- Fixed half of the folding joint in a drone's arm. When open, a screwed sleeve locks both halves round the outer tube.
- Datum: on the arm's axis beside the pivot; x outward, z up.
- Inboard: an eight-sided aluminium stub, 34 wide x 38 high with 10 mm chamfers, ending at x = -13. M3 threads at x = -58 and -29 on its top, bottom and sides.
- Pivot: vertical M5 bolt at (0, 25), through the other half's 47.6 mm high knuckle.
- Outboard: a 40 mm tube starts at x = 6. This half takes its -y side.
- Sleeve: trapezoid thread 50 x 5, 2.5 deep, from x = 9 to 32, then a 10° cone to 42.5 mm diameter at x = 55.
- A clip for a neighbouring arm, 47.7 high, on a vertical M4 bolt at (-4.5, -29.7).
- Motor leads with an XT60 plug pass through.
- Load: 150 N upward at x = 439.
- 18,000 a year.

At this volume, and with this many features, I mould it in PA6-GF30, with slides for the socket and the flanks.

The socket covers 54 mm of the stub. About its middle the load gives 150 x 0.479 = 72 N m. On the 14 mm flats that is 6 x 72,000 / (14 x 54²) = 11 MPa, low for this plastic. The innermost 12 mm is straight and aligns the stub. The rest is drafted, and epoxy fills it. Eight screws back the bond.

Two ears, 48 mm apart and 5 mm thick, hold the pivot and the clip. Pockets 3.2 mm deep leave ribs and keep the sections thin. A half-round tongue cradles the tube and carries half of the sleeve's thread. Being less than a half turn, the thread needs no unscrewing core. The tongue's root has a 1.5 mm radius on its inside, because the bending enters there. On its outside it has a 1 mm radius, because this plastic would crack first in a sharp corner there. A radius of 1.5 mm would run into the ears. The web's 20 mm hole passes the plug before a split grommet goes in.

The part in FreeCAD (millimetres):

```python
"""Inner hinge."""

import math
import FreeCAD as App
import Part
from FreeCAD import Vector

PIVOT_R, PIVOT_Y = 385, 25
DRAFT = 1
RIB_DRAFT = 0.6
BLEND = 0.8  # the radius in the corners of moulded pockets
CLEAR = {3: 3.4, 4: 4.5, 5: 5.5}  # ISO 273 medium
THREAD_FLANK = 15
THREAD_BACKLASH = 0.6
STUB_W = 34
STUB_H = 38
STUB_CHAMFER = 10
STUB_END = 372
STUB_PLAY = 0.15
STUB_ROOM_R = 1  # corners of the sockets that take the stub
HINGE_SCREWS = (327, 356)
TUBE_D = 40
TUBE_START = 6
HINGE_MOUTH, HINGE_WALL, HINGE_SEAT, HINGE_FACE, HINGE_BEAD = -67, 3.5, 12, -9, (3.5, 0.7)
HINGE_BORE = 20
HINGE_BORE_Y = 1
EAR_IN, EAR_OUT = 24, 29
HINGE_FACE_LEAN = 0.5  # the web's draft toward the pivot
EAR_ROOT_R, TONGUE_ROOT_R = 0.6, 1.5  # where ears, socket and tongue meet the web, behind and before it
TONGUE_OUTER_R = 1  # the same on the tongue's outside, where it must clear the ears
EAR_OUTLINE = [(-21, 33), (-21, -12), (-14, -35), (2, -35), (7, -26), (7, 28), (2, 33)]
EAR_POCKETS = [[(-18, 30), (-18, 23), (-8, 25.5), (-8, 30)], [(-18, 20.5), (-18, 11), (-7, 20), (-8, 23)], [(-17, 9), (-9, 5), (-3, 17.5), (-5.5, 18.5)],
               [(-7, 4), (4, 4), (4, 17), (-0.8, 17)], [(-17, 2), (-17, -9), (4, -9), (4, 2)], [(-16, -11), (-12, -22), (4, -22), (4, -11)]]
PIVOT_HOLE = 5.2
HINGE_PLAY = 0.2
LOCK_D = 50
LOCK_PITCH = 5
LOCK_DEPTH = 2.5
LOCK_TEETH = 4
THREAD_START = 9
TONGUE_END = 55
TONGUE_TIP_D = 42.5
LOCK_CONE = 10
CLIP_BOLT = (-4.5, -29.7)
X, Y, Z = Vector(1, 0, 0), Vector(0, 1, 0), Vector(0, 0, 1)
SIDES = (1, -1)


def tan(degrees):
    return math.tan(math.radians(degrees))


def both_sides(half):
    """A whole outline from its half on the +y side."""
    return list(half) + [(x, -y) for x, y in reversed(half) if y]


def ring_of(points):
    return list(zip(points, points[1:] + points[:1]))


def anticlockwise(points):
    points = list(points)
    return points if sum(a[0] * b[1] - a[1] * b[0] for a, b in ring_of(points)) > 0 else points[::-1]


def inset(points, by):
    """The outline with every side moved inward."""
    points = anticlockwise(points)
    normals = [Vector(a[1] - b[1], b[0] - a[0], 0).normalize() for a, b in ring_of(points)]
    moves = [(m + n) * (by / (1 + m.dot(n))) for m, n in zip(normals[-1:] + normals, normals)]
    return [(x + move.x, y + move.y) for (x, y), move in zip(points, moves)]


def polygon_face(points):
    return Part.Face(Part.makePolygon(points + points[:1]))


def drafted(points, start, end, draft):
    """An outline extruded from start to end along z, narrowing by the draft."""
    points = anticlockwise(points)
    first = [Vector(x, y, start) for x, y in points]
    last = [Vector(x, y, end) for x, y in inset(points, abs(end - start) * tan(draft))]
    sides = [[a, b, d, c] for (a, b), (c, d) in zip(ring_of(first), ring_of(last))]
    return Part.Solid(Part.Shell([polygon_face(p) for p in [first, last] + sides]))


def peg(at, way, d, length, draft=0):
    if draft:
        return Part.makeCone(d / 2, d / 2 - length * tan(draft), length, at, way)
    return Part.makeCylinder(d / 2, length, at, way)


def nearest(shape, point):
    """The edge of the shape that is closest to the point."""
    vertex = Part.Vertex(point)
    return min(shape.Edges, key=lambda e: e.distToShape(vertex)[0])


def groove_width(r):
    return (LOCK_PITCH + THREAD_BACKLASH) / 2 + (2 * r - LOCK_D + LOCK_DEPTH) * tan(THREAD_FLANK)


def helix(radii, widths, turns=1):
    """A right-hand trapezoid ridge about the z axis, which begins on +x."""
    points = [Vector(r, 0, z) for r, z in both_sides([(r, width / 2) for r, width in zip(radii, widths)])]
    path = Part.Wire(Part.makeHelix(LOCK_PITCH, turns * LOCK_PITCH, radii[0]).Edges)
    return path.makePipeShell([Part.makePolygon(points + points[:1])], True, True)


def stub_section(grow=0):
    w, h = STUB_W / 2, STUB_H / 2
    return inset(both_sides([(w, h - STUB_CHAMFER), (w - STUB_CHAMFER, h), (STUB_CHAMFER - w, h), (-w, h - STUB_CHAMFER)]), -grow)


def stub_wire(grow, radius, x):
    """The stub's section at x, with rounded corners."""
    points = [Vector(x, y, z) for y, z in stub_section(grow)]
    arcs = []
    for before, corner, after in zip(points[-1:] + points[:-1], points, points[1:] + points[:1]):
        u = (before - corner).normalize()
        v = (after - corner).normalize()
        half_turn = (math.pi - u.getAngle(v)) / 2
        reach = radius * math.tan(half_turn)
        middle = corner + (u + v).normalize() * (radius / math.cos(half_turn) - radius)
        arcs.append((corner + u * reach, middle, corner + v * reach))
    edges = []
    for arc, following in ring_of(arcs):
        edges.append(Part.Arc(*arc).toShape())
        edges.append(Part.LineSegment(arc[2], following[0]).toShape())
    return Part.Wire(edges)


def stub_prism(grow, radius, start, end):
    return Part.Face(stub_wire(grow, radius, start)).extrude(X * (end - start))


BARREL_R = LOCK_D / 2 - LOCK_DEPTH


def lock_shell():
    """The half, on the -y side, of the threaded barrel that the two hinge halves form round the tube."""
    cone = (BARREL_R - TONGUE_TIP_D / 2) / tan(LOCK_CONE)
    radii = (BARREL_R - 0.3, LOCK_D / 2)
    tooth = helix(radii, [LOCK_PITCH - groove_width(r) for r in radii], 0.5).rotated(Vector(0, 0, 0), Z, 90)
    profile = [(TUBE_D / 2, TUBE_START), (EAR_IN - 0.4, TUBE_START), (EAR_IN - 0.4, THREAD_START), (BARREL_R, THREAD_START),
               (BARREL_R, TONGUE_END - cone), (TONGUE_TIP_D / 2, TONGUE_END), (TUBE_D / 2, TONGUE_END)]
    barrel = polygon_face([Vector(r, 0, z) for r, z in profile]).revolve(Vector(0, 0, 0), Z, 360)
    barrel = barrel.multiFuse([tooth.translated(Z * (THREAD_START + (k + 0.25) * LOCK_PITCH)) for k in range(LOCK_TEETH)])
    barrel = barrel.cut(Part.makeBox(60, 120, 80, Vector(-HINGE_PLAY, -60, -5)))
    # x, y, z become y, z, x
    return barrel.rotated(Vector(0, 0, 0), Vector(1, 1, 1), 120)


def hinge_core():
    """The room for the stub, straight at its seat and drafted where the epoxy fills it, and the cable's hole."""
    seat_end = stop - HINGE_SEAT
    lean = (seat_end - HINGE_MOUTH) * tan(RIB_DRAFT)
    return [stub_prism(STUB_PLAY, STUB_ROOM_R, stop, seat_end),
            Part.makeLoft([stub_wire(STUB_PLAY, STUB_ROOM_R, seat_end), stub_wire(STUB_PLAY + lean, STUB_ROOM_R + lean, HINGE_MOUTH)], True, True),
            peg(Vector(stop, HINGE_BORE_Y, 0), X, HINGE_BORE, HINGE_FACE - stop, DRAFT)]


stop = STUB_END - PIVOT_R
(back, high), low = EAR_OUTLINE[0], EAR_OUTLINE[2][1]
top = STUB_H / 2 + HINGE_WALL

web = [(stop, low), (HINGE_FACE - 0.2, low), (HINGE_FACE, -EAR_IN - 1), (HINGE_FACE, -HINGE_PLAY), (HINGE_FACE - HINGE_FACE_LEAN, high), (stop, high)]
hinge = polygon_face([Vector(x, y, -EAR_IN) for x, y in web]).extrude(Z * (2 * EAR_IN))
plate_low = EAR_OUTLINE[1][1]
plate = Part.makeBox(2, high - 2 - plate_low, 2 * EAR_IN, Vector(back, plate_low, -EAR_IN))
hinge = hinge.multiFuse([plate, stub_prism(HINGE_WALL, 4, HINGE_MOUTH, stop)]).removeSplitter()

# the corners between the socket and the faces of web and plate
corners = []
for e in hinge.Edges:
    box = e.BoundBox
    if box.XLength < 0.01 and max(-box.ZMin, box.ZMax) < EAR_IN - 0.1 and any(abs(box.XMin - x) < 0.01 for x in (back, back + 2, stop)):
        corners.append(e)
hinge = hinge.makeFillet(EAR_ROOT_R, corners)
hinge = hinge.fuse(stub_prism(HINGE_WALL + HINGE_BEAD[1], 4, HINGE_MOUTH, HINGE_MOUTH + HINGE_BEAD[0])).removeSplitter()

# the root of the tongue
start = Vector(HINGE_FACE - 1, 0, 0)
length = TUBE_START - HINGE_FACE + 1
tongue = Part.makeCylinder(EAR_IN - 0.4, length, start, X)
tongue = tongue.fuse(Part.makeBox(length, 14, 2 * EAR_IN, start + Vector(0, -7, -EAR_IN)))
tongue = tongue.cut(Part.makeCylinder(TUBE_D / 2, length, start, X))
tongue = tongue.cut(Part.makeBox(length + 2, 40, 80, start + Vector(-1, -HINGE_PLAY, -40)))
hinge = hinge.fuse(tongue).removeSplitter()
hinge = hinge.makeFillet(TONGUE_ROOT_R, [nearest(hinge, Vector(HINGE_FACE, -TUBE_D / 2, 0))])
hinge = hinge.makeFillet(TONGUE_OUTER_R, [nearest(hinge, Vector(HINGE_FACE, 0.4 - EAR_IN, 0))])

# ears and bosses
screws_x = sum(HINGE_SCREWS) / 2 - PIVOT_R
added = []
for s in SIDES:
    added.append(drafted(EAR_OUTLINE, s * EAR_IN, s * EAR_OUT, DRAFT))
    added.append(peg(Vector(screws_x, 0, s * top), Z * s, 13, 1.2, 20))
    added.append(peg(Vector(screws_x, s * (STUB_W / 2 + HINGE_WALL), 0), Y * s, 13, 0.8, 20))
hinge = hinge.multiFuse(added).removeSplitter()
for root in [Vector(x, 0, s * EAR_IN) for x in (stop, back + 2) for s in SIDES]:
    hinge = hinge.makeFillet(EAR_ROOT_R, [nearest(hinge, root)])

# the coves under the ears, on the pivot's side
run = Vector(-HINGE_FACE_LEAN, high + HINGE_PLAY, 0)
coves = []
r = TONGUE_ROOT_R
for s in SIDES:
    a = Vector(HINGE_FACE, -HINGE_PLAY, s * (EAR_IN - r))
    b = Vector(HINGE_FACE - r, -HINGE_PLAY, s * (EAR_IN - r))
    c = Vector(HINGE_FACE - r, -HINGE_PLAY, s * EAR_IN)
    d = Vector(HINGE_FACE + r, -HINGE_PLAY, s * EAR_IN)
    middle = Vector(HINGE_FACE + r - r * math.sqrt(0.5), -HINGE_PLAY, s * (EAR_IN - r + r * math.sqrt(0.5)))
    wire = Part.Wire(Part.makePolygon([a, b, c, d]).Edges + [Part.Arc(d, middle, a).toShape()])
    coves.append(Part.Face(wire).extrude(run))
hinge = hinge.multiFuse(coves).removeSplitter()

hinge = hinge.cut(hinge_core())

# pockets in the ears
pockets = []
for s in SIDES:
    for points in EAR_POCKETS:
        pocket = drafted(points, s * EAR_OUT, s * (EAR_OUT - 3.2), 2 * DRAFT)
        inner = [e for e in pocket.Edges if abs(e.CenterOfMass.z - s * EAR_OUT) > 0.01]
        pockets.append(pocket.makeFillet(BLEND, inner))
hinge = hinge.cut(pockets)

# screws of the stub, pivot and clip bolt
holes = []
for x in HINGE_SCREWS:
    for s in SIDES:
        for way, half in ((Z * s, STUB_H / 2), (Y * s, STUB_W / 2)):
            holes.append(peg(X * (x - PIVOT_R) + way * (half - 1), way, CLEAR[3], HINGE_WALL + 2))
holes.append(peg(Vector(0, PIVOT_Y, -EAR_OUT), Z, PIVOT_HOLE, 2 * EAR_OUT))
holes.append(peg(Vector(CLIP_BOLT[0], CLIP_BOLT[1], -EAR_OUT), Z, CLEAR[4], 2 * EAR_OUT))
hinge = hinge.cut(holes)

hinge = hinge.fuse(lock_shell()).removeSplitter()

result = hinge
Part.show(result)
```
